Two service hatches in a robot's right shoulder need one removable cover. Zero is the level shoulder, x outward from the robot's centreline, y to the rear from its middle.

The shoulder runs from x = 172, where the deck rises, to the flank at 400, and from y = -445 to 412. Its front outer corner is cut off from (315, -445) to (400, -407). Its rear outer corner is cut off by 12 mm, from (400, 400) to (388, 412), and inboard of x = 235 a recess ends the shoulder at y = 400. A hollow rubber seal, 19 mm high when free, surrounds the hatches: 194 × 540 mm about (287, -65).

M4 threads end 16.5 mm up, at (210, -385) and on a 94 × 84 mm pattern about (272, 270). That pattern also holds a satellite antenna on top of your cover, with its lead through the middle. A marker lamp sits on the flank at y = 0, 36 mm down, with M4 screws 50 mm to either side. Allow for 25 mm rubber grommets under both leads. It faces rain and leaning hands.

The rubber seal does the sealing, so this can be a simple folded lid that presses it down evenly. I use 1.5 mm 5052, laser-cut, bent, TIG-welded at the corners and powder coated. The four corners between the sloping sides are drawn open, about 2 mm wide on the outside. They must be welded shut and ground to a 2 mm radius, feet included, before coating, as hands lean there.

The top's underside rests on the threads at 16.5 mm, which squeezes the seal by 2.5 mm. Four sloping sides stiffen the sheet against a hand. Three of them end 1 mm above the shoulder, so that water can run out there. Their edges are cut square to the slope, so the inner skin ends 0.8 mm lower than the outer one. With the outer skin 1 mm up, that would leave a gap of 0.2 mm, which paint nearly closes, so the outer skin ends 1.85 mm up. The front edge slants, to stay inside the cut-off corner. The rear edge is straight and ends in line with the recess, at y = 400, which leaves the last 12 mm of the shoulder bare. If it ran on to 411, it would overhang the recess by 11 mm, and its outer corner would stand about 8 mm out beyond the shoulder's, as a sharp point where hands lean. At 400 that corner stands out by about 1 mm.

On the outside a band folds down over the flank for 65 mm. The marker lamp's screws clamp it there, so the lamp helps to hold the lid. The antenna's four screws do the same at the rear, and a single screw holds the front: seven in all.

Both lead holes are 25.5 mm. The band's has to pass over the flank's grommet. The antenna's grommet lies 14.5 mm below the top, so that hole only passes the lead and its plug. The bends have a soft 4 mm inside radius.

The model, in CadQuery:

```python
"""Right cover, in the robot's own axes: the shoulder lies at z = 720, and the right side at negative x, so the brief's x changes its sign."""

import math
import cadquery as cq

CLEAR = {3: 3.4, 4: 4.5, 5: 5.5, 6: 6.6, 8: 9, 10: 11}
SKIN, SOFT_BEND = 1.5, 4  # sheet; inside radius of the bends
HALF_WIDTH = 400
TAIL_Y = 412
TOP_Z = 720
TAIL_CORNER = 12
LEDGE_X = 172
COVER_Z, COVER_SLOPE, BAND_Z = 738, 11, 657
HEM_GAP, HEM_DROP = 1, 0.85  # gap under the free edges; their inner skin ends lower than the outer, as they are cut square to the slope
COVER_TIP_Y, BAND_FRONT = -440, -347
POD_X = 272
POD_Y = 270
POD_SCREWS = (94, 84)
LEAD_HOLE = 25.5
HATCH_SCREW = (210, -385)
MARKER_Z = 684
MARKER_PITCH = 100
WELD_GAP = 0.2  # each side of an open corner


def sides_of(points):
    return list(zip(points, points[1:] + points[:1]))


def normal_of(points):
    return (points[1] - points[0]).cross(points[2] - points[1]).normalized()


def set_back(face, amounts):
    """A facet's corners, with each edge moved inward by its amount."""
    inward = [normal_of(face).cross((b - a).normalized()) for a, b in sides_of(face)]
    corners = []
    for k, corner in enumerate(face):
        (u, p), (v, q) = (inward[k - 1], amounts[k - 1]), (inward[k], amounts[k])
        c = u.dot(v)
        corners.append(corner + (u * (p - c * q) + v * (q - c * p)) * (1 / (1 - c * c)))
    return corners


def fold_back(face, other, radius):
    """Distance from the sharp fold of two facets to the end of an arc of that radius."""
    return radius * math.tan(normal_of(face).getAngle(normal_of(other)) / 2)


def bend_back(face, other):
    return fold_back(face, other, SOFT_BEND + SKIN)


def weld_back(face, other):
    return fold_back(face, other, SKIN) + WELD_GAP


def polygon_face(points):
    return cq.Face.makeFromWires(cq.Wire.makePolygon(points, close=True))


def plate(flat):
    """A flat piece of sheet, by its corners on the outer skin."""
    return cq.Solid.extrudeLinear(polygon_face(flat), normal_of(flat) * -SKIN)


def bend(flat, parent, edge):
    """The bend from a flat's upper edge to an edge of its parent, as long as both edges reach."""
    a, b = flat[2], flat[3]
    c, d = sides_of(parent)[edge]
    out, way = normal_of(flat), (b - a).normalized()
    a, b = a + way * max((d - a).dot(way), 0), b + way * min((c - b).dot(way), 0)
    section = polygon_face([a, b, b - out * SKIN, a - out * SKIN])
    centre = a - out * (SOFT_BEND + SKIN)
    angle = math.degrees(out.getAngle(normal_of(parent)))
    return cq.Solid.revolve(section, angle, centre, centre + way)


SIDE_END = TAIL_Y - TAIL_CORNER
PUNCH = 2 * SKIN  # depth of a hole through one wall

# The rear edge stops where the shoulder's corner is cut off
inner, outer, rear, hem = LEDGE_X + SKIN, HALF_WIDTH + SKIN, SIDE_END, TOP_Z + HEM_GAP + HEM_DROP
foot = [
    cq.Vector(-inner, COVER_TIP_Y, hem),
    cq.Vector(-inner, rear, hem),
    cq.Vector(-outer, rear, hem),
    cq.Vector(-outer, BAND_FRONT, hem),
]
top = [cq.Vector(p.x, p.y, COVER_Z) for p in set_back(foot, [COVER_SLOPE] * 4)]
slopes = [[a, b, d, c] for (a, b), (c, d) in zip(sides_of(foot), sides_of(top))]
OUTER = 2  # the slope above the side wall
wall = [
    cq.Vector(-outer, SIDE_END, BAND_Z),
    cq.Vector(-outer, BAND_FRONT, BAND_Z),
    cq.Vector(-outer, BAND_FRONT, hem),
    cq.Vector(-outer, SIDE_END, hem),
]

# Flats between the bends; the slopes' corners stay open for a weld
top_flat = set_back(top, [bend_back(top, slope) for slope in slopes])
slope_flats = [
    set_back(slope, [
        bend_back(slope, wall) if k == OUTER else 0,
        weld_back(slope, slopes[(k + 1) % 4]),
        bend_back(slope, top),
        weld_back(slope, slopes[k - 1]),
    ])
    for k, slope in enumerate(slopes)
]
wall_flat = set_back(wall, [0, 0, bend_back(wall, slopes[OUTER]), 0])

cover = cq.Workplane(obj=plate(top_flat))
for k, flat in enumerate(slope_flats):
    cover = cover.union(bend(flat, top_flat, k)).union(plate(flat))
cover = cover.union(bend(wall_flat, slope_flats[OUTER], 0)).union(plate(wall_flat))

pod = cq.Workplane("XY", origin=(-POD_X, POD_Y, COVER_Z))
hatch = cq.Workplane("XY", origin=(-HATCH_SCREW[0], HATCH_SCREW[1], COVER_Z))
marker = cq.Workplane(cq.Plane(origin=(-outer, 0, MARKER_Z), xDir=(0, -1, 0), normal=(-1, 0, 0)))

cover = (
    cover.copyWorkplane(pod)
    .pushPoints([(0, 0)])
    .hole(LEAD_HOLE, PUNCH)
    .rarray(*POD_SCREWS, 2, 2)
    .hole(CLEAR[4], PUNCH)
    .copyWorkplane(hatch)
    .pushPoints([(0, 0)])
    .hole(CLEAR[4], PUNCH)
    .copyWorkplane(marker)
    .pushPoints([(0, 0)])
    .hole(LEAD_HOLE, PUNCH)
    .pushPoints([(-MARKER_PITCH / 2, 0), (MARKER_PITCH / 2, 0)])
    .hole(CLEAR[4], PUNCH)
)

result = cover
```
